- Steadies a detachable arm, about 26 kg, that stands upright in a socket while the machine travels.
- The arm ends in a spigot, 42 mm square and 51 mm across its turned corners. It goes 160 mm down and stands on the socket's floor.
- Above the spigot the arm is a 60 mm square tube, which also enters the socket; it must not land on this part.
- Socket: square tube with a 61 mm bore. The liner goes in from below, with the floor plate.
- The arm is lifted out by hand, often with gritty gloves.
- Make 120 a year.

The gap between a 42 mm spigot and a 61 mm socket calls for a thick square sleeve, and hot-finished tube of 60 x 60 x 8 is exactly that. It leaves 0.5 mm a side in the socket and 1 mm a side round the spigot, loose enough for grit and tight enough to stop the arm from leaning far.

S355 tube needs a saw cut at both ends and a bevel round the foot. The length is 155 mm. The spigot is 160 mm long, so the arm's tube stops 5 mm above the liner and the weight always rests on the floor plate.

The liner is welded to that plate first, and the pair is then slid into the socket. Nothing has to be welded deep inside a narrow tube, and the bore stays free of spatter.

A square foot doesn't work: a 3 mm fillet round it doesn't fit the 0.5 mm gap, and would hold the plate about 2.5 mm off the socket's end. So the foot's outer edge has a 4 mm bevel at 45 degrees all round, which leaves half of the 8 mm wall standing on the plate; the weld to the plate lies in it and is ground flush with the tube.

CAD program (OpenSCAD, mm):

```openscad
// Socket liner.

$fn = 96;

BAR = 60;
BAR_T = 8;
BAR_R = 12;
SOCKET_LINER_L = 155;
SOCKET_LINER_BEVEL = 4;  // round the foot; the weld to the floor plate lies in it, ground flush
eps = 0.01;

module rounded_square(w, r) {
    offset(r = r) square(w - 2 * r, center = true);
}

// A square bar with rounded corners, bevelled round its foot.
module bevelled_bar(w, r, length, bevel) {
    c = w / 2 - r;
    hull()
        for (x = [-c, c], y = [-c, c])
            translate([x, y, 0]) {
                cylinder(h = bevel, r1 = r - bevel, r2 = r);
                translate([0, 0, bevel]) cylinder(h = length - bevel, r = r);
            }
}

difference() {
    bevelled_bar(BAR, BAR_R, SOCKET_LINER_L, SOCKET_LINER_BEVEL);
    translate([0, 0, -eps])
        linear_extrude(SOCKET_LINER_L + 2 * eps)
            rounded_square(BAR - 2 * BAR_T, BAR_R - BAR_T);
}
```
